Design the holder for one of two battery packs in a drone's dry bay. It also carries half the lifting grip's load. Origin: centre of the bay's floor, x towards the bay's end, z up.

- Bay: 76 mm wide. Stay beyond x = 6; leads drop through the middle. The floor ends at about x = 138; a recess 28 mm wide and 19 mm deep starts at x = 124.
- Floor inserts: M4 at (38, 28), (66, -28), (108, 18). They may lie 1 mm nearer or further from the origin.
- Pack: 1.4 kg, from x = 9 to 127, z = 5 to 86, on a 3 mm cushion. A 16 mm strap ties it down.
- Posts for board and grip: at (19, ±30), seat at z = 89.5, in 4.2 mm holes. They pull up with 103 N together.
- Four plugs reach x = 8 and y = ±21, and with their leads z = 63.
- The door's latch: pawl 4 mm wide, 5.5 mm reach, at z = -11, bearing at x = 134.

400 a year.

One strip of 2 mm 5052-H32, laser-cut and bent three times, gives floor, back, roof and latch lip. The alloy takes the 2 mm inside bends without cracking.

The back stands at x = 7, and the roof's underside clears the pack by 1.6 mm. A 44 mm opening from z = 55 upward lets the plugs through. It also splits the roof, and leaves two uprights, each 13 mm wide, with a tab for one post on each. Lifting bends each with 51.5 N x 11 mm = 570 N mm, or 65 MPa. A 2 g snatch doubles that and stays below the alloy's yield of about 190 MPa.

Floor slots of 6.5 x 4.5 mm point at the origin and take up the inserts' spread. A slot low in the back passes the strap. The lip is 20 mm wide and drops into the recess; its slot lets the pawl in one way round and holds it when turned.

CAD program (build123d, mm):

```python
"""Battery cradle. In the bay's frame, standing on z = 0. The two carry packs, board and handle."""

import math
from build123d import *

BAY_Z = 341
SHRINK_SLOT = (6.5, 4.5)  # for the screws of moulded-in holes, whose places vary with the moulded bay's shrinkage
LATCH_Z = 330
STUD_D = 4
PAWL_REACH = 5.5
PAWL_PLAY = 0.6
CRADLE_T, CRADLE_BEND, CRADLE_W, CRADLE_X, CRADLE_FLOOR, CRADLE_ROOF, CRADLE_H = 2, 2, 70, 7, 122, 26, 89.5
HAND_W, HAND_Z, HAND_CORNER = 44, 55, 6  # an opening in each cradle's back lets the drive plugs pass
LIP_X, LIP_W, LIP_DROP = 136, 20, 17.5  # the floor ends in a lip, behind which the latch turns
CRADLE_SCREWS = [(38, 28), (66, -28), (108, 18)]  # over the floor's inserts, and clear of the strap
CINCH_SLOT = (18, 4)
CINCH_Z = 14
BOARD_POSTS = [(x, y) for x in (-19, 19) for y in (-30, 30)]  # the handle's screws stand over them


def pawl_outline(play=0.0):
    """It points along -x."""
    with BuildSketch() as s:
        SlotCenterPoint((STUD_D / 4 - PAWL_REACH / 2, 0), (0, 0), STUD_D + 2 * play)
    return s.sketch


def shrink_slots(screws):
    """They point at the origin, so that the cradle stays centred however the moulded bay shrinks or swells."""
    with BuildSketch() as s:
        for x, y in screws:
            with Locations((x, y)):
                SlotOverall(*SHRINK_SLOT, rotation=math.degrees(math.atan2(y, x)))
    return s.sketch


STANDOFF_HOLE = 4.2

t = CRADLE_T
with BuildPart() as p:
    with BuildSketch(Plane.XZ):
        with BuildLine():
            FilletPolyline((LIP_X - t / 2, -LIP_DROP), (LIP_X - t / 2, t / 2), (CRADLE_X + t / 2, t / 2), (CRADLE_X + t / 2, CRADLE_H - t / 2), (CRADLE_ROOF, CRADLE_H - t / 2), radius=CRADLE_BEND + t / 2)
        trace(line_width=t)
    extrude(amount=CRADLE_W / 2, both=True)
    with Locations(*[(CRADLE_FLOOR, s * (LIP_W + CRADLE_W) / 2) for s in (-1, 1)]):
        Box(CRADLE_W, CRADLE_W, CRADLE_H, align=(Align.MIN, Align.CENTER, Align.CENTER), mode=Mode.SUBTRACT)
    corners = [e for e in p.edges().filter_by(Axis.Z) if e.center().X > CRADLE_ROOF - 1 and abs(e.length - t) < 0.01]
    fillet(corners + p.edges().filter_by(Axis.X).group_by(Axis.Z)[0], 3)
    with BuildSketch(Plane.YZ):
        with Locations((0, HAND_Z)):
            RectangleRounded(HAND_W, CRADLE_H, HAND_CORNER, align=(Align.CENTER, Align.MIN))
        with Locations((0, LATCH_Z - BAY_Z)):
            add(pawl_outline(PAWL_PLAY))
        with Locations((0, CINCH_Z - CINCH_SLOT[1] / 2)):
            RectangleRounded(*CINCH_SLOT, 1)
    extrude(amount=2 * LIP_X, mode=Mode.SUBTRACT)
    extrude(shrink_slots(CRADLE_SCREWS), t, dir=(0, 0, 1), mode=Mode.SUBTRACT)
    with Locations(*[(x, y, CRADLE_H) for x, y in BOARD_POSTS if x > 0]):
        Hole(STANDOFF_HOLE / 2, t)

result = p.part
```
